The floor of a 12.4 kg desktop disc printer; everything else is fixed to it. 3,000 a year, indoors. Datum: centreline x = 0, disc line y = 0, table z = 0.

- Underside at z = 14, on four glued feet at (±170, -40) and (±170, 325).
- End plates: inner faces at x = ±200, screwed from outside at y = 100, 210, 320, z = 26.
- Rear panel: inner face at y = 345. Front limit: y = -75.
- Screwed from below: deck (±85, -60), (±185, -55), (±178, 55); chute (±40, -25); recorder bay (±83, 90/200/310); power supply (-142, 186/264).
- Circuit board on 10 mm standoffs at x = 100 and 186, y = 188.5, 263.5, 338.5.
- Side covers reach under the base and carry it when the machine is lifted; screws from below at (±191.5, 40/125/325).
- The deck has a 6 mm stub below (0, 28).
- Cooling air enters from below.

Nearly all the interfaces are holes in one plane, plus two upright faces for the end plates. That suits one laser-cut sheet with two folds, and 3,000 a year does not call for a press tool. I use 1.5 mm galvanised steel, which needs no paint.

The long sides fold up 20 mm at x = ±200. They stiffen the floor between the feet and take the end plates' screws 12 mm above the underside. They start at y = -55 and stop short of the rear edge.

Screws that pass through to other pieces get 3.4 mm holes. Screws that bite into the base itself, from the end plates and side covers, get 2.3 mm pilots. Six 4.2 mm holes take pressed standoffs for the board. A 12 mm hole leaves the deck's stub free. Six slots of 6 x 70 mm let air in.

The part in CadQuery (millimetres):

```python
"""Base."""

import math
import cadquery as cq

FOOT_H, BASE_T = 14, 1.5
DECK_SCREWS = [(s * x, y) for s in (1, -1) for x, y in ((85, -60), (185, -55), (178, 55))]
CHUTE_SCREWS = [(40, -25), (-40, -25)]
LEDGE_SCREWS = [(191.5, y) for y in (40, 125, 325)]
BASE_RIM, TIE_Y = (-55, 20), (18, 38)  # y at which the base's flanges start, and their height; front and back of the deck's cross tie, which has the stub in its middle
DECK_GATE = (0, sum(TIE_Y) / 2)
PILOT = 2.3
CLEAR = 3.4
CLINCH_HOLE = 4.2
SUPPORT_X, PANEL_Y = 200, 345
SUPPORT_SCREWS = [(y, 26) for y in (100, 210, 320)]
BAY_Y = 200
BAY_SCREWS = (-110, 0, 110)
BAY_FOOT_X = 83
SUPPLY_AT, SUPPLY_SCREWS = (-142, 225), [(0, -39), (0, 39)]
MAIN_AT = (143, 263.5)
MAIN_SCREWS = [(x, y) for x in (-43, 43) for y in (-75, 0, 75)]


def flange(start, length, reach, t):
    """A right-angled flange, inner radius t, along the right outside corner from start toward the back. The sheet ends 2 t short of the corner."""
    inner, outer = (2 * t - r / math.sqrt(2) for r in (t, 2 * t))
    return (
        cq.Workplane("XZ", origin=start)
        .moveTo(-2 * t, 0)
        .lineTo(-2 * t, t)
        .threePointArc((-inner, inner), (-t, 2 * t))
        .lineTo(-t, reach)
        .lineTo(0, reach)
        .lineTo(0, 2 * t)
        .threePointArc((-outer, outer), (-2 * t, 0))
        .close()
        .extrude(-length)
    )


def bay_feet():
    return [(s * BAY_FOOT_X, BAY_Y + y) for s in (1, -1) for y in BAY_SCREWS]


def ledge_screws():
    return [(s * x, y) for s in (1, -1) for x, y in LEDGE_SCREWS]


def on(at, spots):
    return [(at[0] + a, at[1] + b) for a, b in spots]


edge, back = SUPPORT_X - 2 * BASE_T, PANEL_Y - 1.5
base = (
    cq.Workplane("XY", origin=(0, -68, FOOT_H))
    .box(2 * edge, back + 68, BASE_T, centered=(True, False, False))
    .edges("|Z and <Y")
    .fillet(10)
    .edges("|Z and >Y")
    .fillet(3)
)
rim = flange((SUPPORT_X, BASE_RIM[0], FOOT_H), back - 8 - BASE_RIM[0], BASE_RIM[1], BASE_T)
base = base.union(rim).union(rim.mirror("YZ"))

floor = cq.Workplane("XY", origin=(0, 0, FOOT_H))
for centres, d in (
    (DECK_SCREWS + CHUTE_SCREWS + bay_feet() + on(SUPPLY_AT, SUPPLY_SCREWS), CLEAR),
    (on(MAIN_AT, MAIN_SCREWS), CLINCH_HOLE),
    (ledge_screws(), PILOT),
    ([DECK_GATE], 12),  # the stub of the deck's sprue stands free in this hole
):
    base = base.cut(floor.pushPoints(centres).circle(d / 2).extrude(BASE_T))

# air inlet
inlet = (
    floor.pushPoints([(x, 130) for x in (-40, -24, -8, 8, 24, 40)])
    .rect(6, 70)
    .extrude(BASE_T)
    .edges("|Z")
    .fillet(2)
)
base = base.cut(inlet)

base = base.cut(
    cq.Workplane("YZ", origin=(-210, 0, 0)).pushPoints(SUPPORT_SCREWS).circle(PILOT / 2).extrude(420)
)

result = base
```
